- One side of the landing gear of a 204 kg spraying drone: two legs and what they stand on.
- It lies in a plane that leans out by 10.5°. Datum: floor line of that plane, midway between the legs.
- The leg axes start at ±172.5 mm, 624 mm up, and spread by 20° from the upright.
- At the top each leg enters a socket of 25.75 mm bore, 70 mm deep, with an M5 cross bolt 35 mm down, level and square to the leg.
- Sleeves of the same bore tie the legs to cross braces. Their M5 bolts sit 343 mm (front) and 370 mm (rear) down the leg, square to it and to the brace.
- Landing at 2 g: 1 kN on each leg.
- Ground: stubble, clods and mud.
- 120 a year.

Both legs and the runner can be a single bent tube, with no joint near the ground. I take 6061-T6, 25.4 × 2 mm, which slides into the 25.75 mm bores. Cross bolts through 5.5 mm holes hold it, so no weld softens it.

The lower corners turn back under the legs at a 55 mm radius. That stretches the outside by about 23 %, too much for T6, so the tube is bent soft and heat-treated to T6 afterwards. The middle of the runner rises by 69 mm, so the loop stands on two flats of about 115 mm and a clod between them does not rock it.

The worst case is 1 kN at the inner end of a flat, 171 mm inboard of the outermost point of the corner bend. If the rest of the loop gave no help, that would put 171 N·m on a section modulus of 798 mm³, or 214 MPa in a straight tube. The tight bend raises this to about 248 MPa on its inner side, and the thrust of 1 kN along the tube adds 7 MPa. That makes 255 MPa, over the 240 MPa yield that 6061-T6 tube is guaranteed to have, so the flat needs the rest of the loop. With both legs loaded alike, neither the middle of the runner nor the leg in its socket can turn. Over the 0.95 m of tube between them the moment of the 1 kN alone averages 67 N·m, and the middle holds back that much. The bend is left with 171 − 67 = 104 N·m, or 248 × 104 / 171 = 151 MPa, and 158 MPa with the thrust. That is well under 240 MPa. The braces take the sideways spread.

CAD program (CadQuery, mm):

```python
"""Right skid, drawn flat: y runs up the plane of the loop, and the front leg is at -x.

y = 0 is the axis of the runner's flats, 12.9 mm up the plane from the floor line.
"""

import math
import cadquery as cq

X, Y, Z = cq.Vector(1, 0, 0), cq.Vector(0, 1, 0), cq.Vector(0, 0, 1)
SIDES = (1, -1)


def polar(radius, angle, centre=(0, 0)):
    return centre[0] + radius * math.cos(math.radians(angle)), centre[1] + radius * math.sin(math.radians(angle))


CLEAR = {3: 3.4, 4: 4.5, 5: 5.5, 6: 6.6, 8: 9}
ARM_Z = 680
ARM_OFFSET = 35  # the arm axes cross the middle of the frame this far to the side
ARM_ANGLE = 45
FRAME_H = 110
LOW_DECK_T = 4.76  # the tank and the batteries hang from it
DECK_LOW = ARM_Z - FRAME_H / 2 - LOW_DECK_T
ROOT_U = 225
LEG_D, LEG_WALL, LEG_BEND_R = 25.4, 2, 55
LEG_RAKE, LEG_SPLAY = 20, 10.5
LEG_SEAT = (33, 14)  # on the root's underside: along the arm, toward the flank
LEG_FLANGE_T = 6.35
HUMP_FOOT, HUMP_TOP, HUMP_H = 183, 88, 69
SOCKET_BOLT = 35
LEG_SHORT = 5.5
CROSS_HOLE = CLEAR[5]
BRACE_Z = {1: 262, -1: 253}
TEE_LEG_BOLT = 38
BOOM_DROP = 34  # the boom joins the rear sleeve below the brace


def on_root(u, v):
    """A point of the front left arm root in the plan."""
    return polar(ROOT_U + u, ARM_ANGLE, polar(v, ARM_ANGLE + 90, (0, ARM_OFFSET)))


LEG_TOP = cq.Vector(*on_root(*LEG_SEAT), DECK_LOW - LEG_FLANGE_T)  # front left
LEG_RISE = (LEG_TOP.z - LEG_D / 2) / math.cos(math.radians(LEG_SPLAY))
SKID_X = LEG_TOP.x + LEG_RISE * math.tan(math.radians(LEG_RAKE))
SKID_PLANE = cq.Plane(
    origin=(0, LEG_TOP.y + LEG_RISE * math.sin(math.radians(LEG_SPLAY)), LEG_D / 2),
    xDir=X,
    normal=(0, *polar(1, LEG_SPLAY + 180)),
)
LEG_DOWN = SKID_PLANE.toWorldCoords((*polar(1, LEG_RAKE - 90), 0)) - SKID_PLANE.origin
LEG_END = polar(LEG_SHORT, LEG_RAKE - 90, (LEG_TOP.x, LEG_RISE))
SKID_PATH = [(i * x, y) for i in (-1, 1) for x, y in [LEG_END, (SKID_X, 0), (HUMP_FOOT, 0), (HUMP_TOP, HUMP_H)][::-i]]


def down_the_leg(z):
    return (z - LEG_TOP.z) / LEG_DOWN.z


def skid_bolts():
    """Place and direction of the cross holes in a skid loop."""
    bolts = []
    for end in SIDES:
        top, down = (cq.Vector(end * v.x, v.y, v.z) for v in (LEG_TOP, LEG_DOWN))
        sleeve = down_the_leg(BRACE_Z[end]) + BOOM_DROP / 2 * (end < 0)
        for below, square_to in ((SOCKET_BOLT, Z), (sleeve - TEE_LEG_BOLT, Y)):
            spot = top + down * below
            at = SKID_PLANE.toLocalCoords(spot)
            along = SKID_PLANE.toLocalCoords(spot + square_to.cross(down)) - at
            bolts.append((at, along))
    return bolts


path = cq.Wire.makePolygon([cq.Vector(x, y, 0) for x, y in SKID_PATH]).fillet(LEG_BEND_R)

skid = (
    cq.Workplane(cq.Plane(origin=(*SKID_PATH[0], 0), xDir=(0, 0, 1), normal=(*polar(1, -LEG_RAKE - 90), 0)))
    .circle(LEG_D / 2)
    .circle(LEG_D / 2 - LEG_WALL)
    .sweep(path)
)
for at, along in skid_bolts():
    skid = skid.cut(cq.Workplane(cq.Plane(origin=at, normal=along)).circle(CROSS_HOLE / 2).extrude(LEG_D, both=True))

result = skid.mirror("YZ", (0, 0, 0))
```
